A lithium pack lies in a bay 33.4 × 56.4 mm, with 1.6 mm walls, directly under a circuit board that carries four gas cells; this part keeps the two apart. From the board's underside at the bay's centre, 3 mm are free down to the pack's foam pad, and the long walls may be notched to that depth over 40.4 mm. Outside these walls, 3 mm are free to the nearest socket under the board. Live pins in soldered sockets, 2.7 mm across, reach 2.7 mm below the board. They stand on 13.5 mm circles centred at (±12, ±12) mm; counted from each outward diagonal, they are at 0° and 180° in the (+12, +12) group, and at 0°, 135° and 225° in the others. In a hard landing the pack pushes up with 735 N, or the 48 g of cells push down with about 700 N. The quantity is 200 a year.

The part is an insulating spacer that works mostly in compression, and its outline is flat. Acetal sheet of 3 mm, cut by laser, fills the gap exactly and needs no tool.

The plate is 33 × 56 mm, 0.2 mm clear of the bay's sides. Under the cells' load it must not sink onto the pack, so two ears, 40 mm long, rest in the notched walls. They widen the plate to 39.8 mm and cover the full 1.6 mm of each wall. In the ears' inner corners, the 0.5 mm fillets leave only 0.08 mm to the corners of the notched walls. With the pin holes taken off, about 109 mm² bear, so 700 N gives some 6.5 MPa. In the other direction the plate spreads the pack's push over the board.

Eleven holes of 3.5 mm leave 0.4 mm round each socket. The pins end 0.3 mm short of the plate's lower face, so none can touch the pack.

The part in CadQuery (millimetres):

```python
"""Battery lid. Backs the sensor board, and keeps the cells' pins off the pack.

The origin is at the bay's centre, on the face toward the pack; the board's underside is z = 3.
"""

import math
import cadquery as cq

CORE_WALL = 1.4
PRINT_PLAY = 0.2
PACK = (29, 52, 15)
PAD_T = 3
SQUEEZE = 0.8
LID_T = 3
EAR_L = 40
EAR_OVER = 1.8
CELL_PITCH = 24
CELL_PCD = 13.5
LID_HOLE = 3.5
CELLS = {"Oxygen cell": (1, 1, (0, 180)), "Monoxide cell": (-1, 1, (0, 135, 225)), "Sulphide cell": (-1, -1, (0, 135, 225)), "Pellistor": (1, -1, (0, 135, 225))}
BAY = tuple(size + 2 * (PAD_T - SQUEEZE) for size in PACK)


def polar(r, angle):
    return r * math.cos(math.radians(angle)), r * math.sin(math.radians(angle))


def cell_place(name):
    x, y, _ = CELLS[name]
    return x * CELL_PITCH / 2, y * CELL_PITCH / 2, math.degrees(math.atan2(y, x))


def cell_pins(name):
    x, y, turn = cell_place(name)
    pins = [polar(CELL_PCD / 2, turn + a) for a in CELLS[name][2]]
    return [(x + px, y + py) for px, py in pins]


def pin_sockets():
    return [pin for name in CELLS for pin in cell_pins(name)]


def lid_blank():
    body = cq.Workplane("XY").rect(BAY[0] - 2 * PRINT_PLAY, BAY[1] - 2 * PRINT_PLAY).extrude(LID_T)
    ears = cq.Workplane("XY").rect(BAY[0] + 2 * (CORE_WALL + EAR_OVER), EAR_L).extrude(LID_T)
    return body.union(ears).edges("|Z").fillet(0.5)


result = (
    lid_blank()
    .faces(">Z")
    .workplane(origin=(0, 0, LID_T))
    .pushPoints(pin_sockets())
    .hole(LID_HOLE)
)
```
